Two drives run through a robot's forearm and are passed sideways to the wrist's pinion shafts by gears. One gear design should serve in three places.

- Ratio 1:1 at a centre distance of 42 mm. The mating gears are of module 1.5 and 20°, without profile shift.
- The shaft is 12 mm thick, with a 4 × 4 × 12 mm parallel key from 4 to 16 mm. Levels count from the ring on which the gear rests.
- In two of the places the shaft ends at 18.5 mm; a washer and a screw clamp the gear from there. In the third the shaft runs through, and a washer and a clip hold the gear.
- Round the shaft lies a plate 4 mm high with a 39 mm hole. Its screw heads reach 8 mm high and begin 24 mm from the axis.
- Peak torque 14 N m, reversing, in oil.
- 4,500 a year.

Two equal gears at 42 mm have 28 teeth of module 1.5, which makes them 45 mm across. That passes the screw heads with 1.5 mm to spare.

The plate's hole is smaller than the gear, so the teeth can't start at the bottom. A hub of 24 mm diameter goes down through the hole and lifts them to 7 mm, 3 mm clear of the plate. The teeth are 12 mm wide. At the peak they carry 14 / 0.021 = 667 N, or about 96 MPa at the root with a form factor of 2.6, which is low for 16MnCr5 case hardened to 60 HRC.

The gear is 19 mm long, 0.5 mm more than the two shafts that end in it, so there the washer presses on the gear and not on the shaft's end. The bore is ground 0.02 mm under size for a press fit; the key backs it up.

The model, in CadQuery:

```python
"""Wrist gear."""

import math
import cadquery as cq

LEAD_IN = 0.5
PRESS = 0.02  # interference of a keyed hub, or of an outer ring in its seat

# Teeth
MODULE = 1.5
COUNT = 28
START, END = 7, 19
BACKLASH = 0.075  # off each tooth

# A DIN 6885 A parallel key on +x of a shaft along z
SHAFT = 12
KEY_WIDTH = 4
KEY_HEIGHT = 4
KEY_ROOF = SHAFT / 2 - 0.6 * KEY_HEIGHT + KEY_HEIGHT + 0.2

HUB = 24


def polar(radius, angle):
    return radius * math.cos(math.radians(angle)), radius * math.sin(math.radians(angle))


def flank():
    """(radius, half angle of the tooth) from root to tip of a 20 degree involute."""
    pressure = math.radians(20)
    pitch = MODULE * COUNT / 2
    base, root, tip = pitch * math.cos(pressure), pitch - MODULE * 1.25, pitch + MODULE
    half = (MODULE * math.pi / 2 - BACKLASH) / (2 * pitch) + math.tan(pressure) - pressure
    radii = [root, base, (base + tip) / 2, tip]
    angles = [math.acos(min(base / r, 1)) for r in radii]
    return [(r, math.degrees(half - math.tan(a) + a)) for r, a in zip(radii, angles)]


def toothed_rim():
    """The spur teeth; a tooth stands on +x."""
    side, step = flank(), 360 / COUNT
    rim = cq.Workplane("XY", origin=(0, 0, START))
    for k in range(COUNT):
        up = [polar(r, k * step - a) for r, a in side]
        down = [polar(r, k * step + a) for r, a in side]
        rim = rim.lineTo(*up[0]) if k else rim.moveTo(*up[0])
        rim = (
            rim.lineTo(*up[1])
            .threePointArc(up[2], up[3])
            .lineTo(*down[3])
            .threePointArc(down[2], down[1])
            .lineTo(*down[0])
        )
    return rim.close().extrude(END - START)


def make_wrist_gear():
    hub = cq.Workplane("XY").circle(HUB / 2).extrude(START)
    bore = cq.Workplane("XY").circle((SHAFT - PRESS) / 2).extrude(END)
    gear = toothed_rim().union(hub).cut(bore)

    # break the edges of the hub and both mouths of the bore
    gear = gear.faces("<Z").edges().chamfer(LEAD_IN)
    gear = gear.faces(">Z").edges(cq.selectors.NearestToPointSelector((0, 0, END))).chamfer(LEAD_IN)

    keyway = cq.Workplane("XY").box(KEY_ROOF, KEY_WIDTH, END, centered=(False, True, False))
    return gear.cut(keyway)


result = make_wrist_gear()
```
